On a cabinet with two glazed doors, this upright stands at the middle, where the doors meet and the hand opens them. Datum: rear face, meeting edge, mid-height.

- The doors are 2,000 mm high and 22 mm thick, with 2 mm between them.
- Leather 1 mm thick and 130 mm high, centred at mid-height, wraps the stile's front from the glass round the meeting edge and ends behind it. The two leathers must stay 4 mm apart.
- Pressed, a door springs ajar; with both ajar, about 15 mm lies between the leathers. A fingertip must hook behind to pull it open with about 6 N.
- Rails 50 mm high meet both ends; their rear 14.5 mm runs 9 mm further than the front. 8 x 35 mm dowels, half in each piece, lie 12 and 30 mm from the door's end, 8 mm from the rear.
- A 3 mm pane, 1 mm tape and a bead lie in line with the rails' longer part.
- Load: 300 N downwards on the edge.
- 400 a year, for both doors.

Bare edges 2 mm apart, each with 1 mm of leather, would touch. To leave 4 mm between the leathers, I set the edge back 2 mm over the leather's 130 mm, running out in 8 mm radii.

The fingertip gets a recess cut from the rear: 10 mm in from the edge line, 14.5 mm deep and 146 mm high, so it is a little longer than the leather. A 7.5 mm lip stays in front for the finger to pull on and the leather to wrap. The three corners that the leather folds over are rounded by 1 mm, so it isn't creased on a sharp edge.

The width follows: 10 mm of recess, 16 mm of solid wood and a 9 mm rebate for the pane make 35 mm. The rebate runs the full length, so the rails fill it at the ends.

It is 22 mm MDF, painted, and routed flat from both faces. Everything is symmetric about mid-height, so one pattern serves both doors.

The model, in FreeCAD:

```python
"""Meeting stile. Origin: back face, meeting edge, mid-height."""

import FreeCAD as App
import Part
from FreeCAD import Vector

HEIGHT = 2060
PLINTH_H = 60
DOOR_T = 22
EASE = 1
BOX_H = HEIGHT - PLINTH_H
DOWEL_D = 8
DOWEL_L = 35
MEETING = 35
REBATE_W = 9
REBATE_D = 14.5
LIP = DOOR_T - REBATE_D
DOOR_DOWEL_Y, DOOR_DOWEL_IN, DOOR_BORE = -8, (12, 30), DOWEL_L / 2 + 1  # two dowels a corner
DOOR_DOWEL_Z = [s * (BOX_H / 2 - d) for s in (1, -1) for d in DOOR_DOWEL_IN]
HANDLE_H = 130
LEATHER, RELIEF = 1, 2  # its thickness, and how far the meeting edge is set back under it
FINGER_W, FINGER_R = 10, 8  # finger recess behind the leather, by which a door that stands ajar is pulled
FINGER_L = HANDLE_H + 2 * FINGER_R
SEAT_W = MEETING - RELIEF  # the lip that the leather wraps
TOL = 0.01


def notch(width, depth):
    """Cutter for the meeting edge, from the back face, with rounded inner corners."""
    block = Part.makeBox(2 * FINGER_W, depth, FINGER_L, Vector(-width, -depth, -FINGER_L / 2))
    inner = [
        e for e in block.Edges
        if e.BoundBox.XMax < -width + TOL and e.BoundBox.ZLength < TOL
    ]
    return block.makeFillet(FINGER_R, inner)


# relief for the leather
relief = notch(RELIEF, DOOR_T)

# finger recess
recess = notch(FINGER_W, REBATE_D)

rebate = Part.makeBox(REBATE_W, REBATE_D, BOX_H, Vector(-MEETING, -REBATE_D, -BOX_H / 2))

# the leather folds over rounded corners
seat = Part.makeBox(SEAT_W, LIP, HANDLE_H, Vector(-MEETING, -DOOR_T, -HANDLE_H / 2))
folds = [Vector(-RELIEF, -REBATE_D, 0), Vector(-MEETING, -DOOR_T, 0)]
fold_edges = [e for e in seat.Edges if any(e.CenterOfMass.isEqual(p, TOL) for p in folds)]
corners = seat.cut(seat.makeFillet(LEATHER, fold_edges))

dowels = [
    Part.makeCylinder(
        DOWEL_D / 2, DOOR_BORE, Vector(REBATE_W - MEETING, DOOR_DOWEL_Y, z), Vector(1, 0, 0)
    )
    for z in DOOR_DOWEL_Z
]

stile = Part.makeBox(MEETING, DOOR_T, BOX_H, Vector(-MEETING, -DOOR_T, -BOX_H / 2))
stile = stile.cut(relief)
front_edges = [
    e for e in stile.Edges
    if e.BoundBox.YMax < -DOOR_T + TOL and e.BoundBox.XMax > -MEETING + TOL
]
stile = stile.makeFillet(EASE, front_edges)
for cutter in [recess, rebate, corners] + dowels:
    stile = stile.cut(cutter)

result = stile.removeSplitter()
Part.show(result)
```
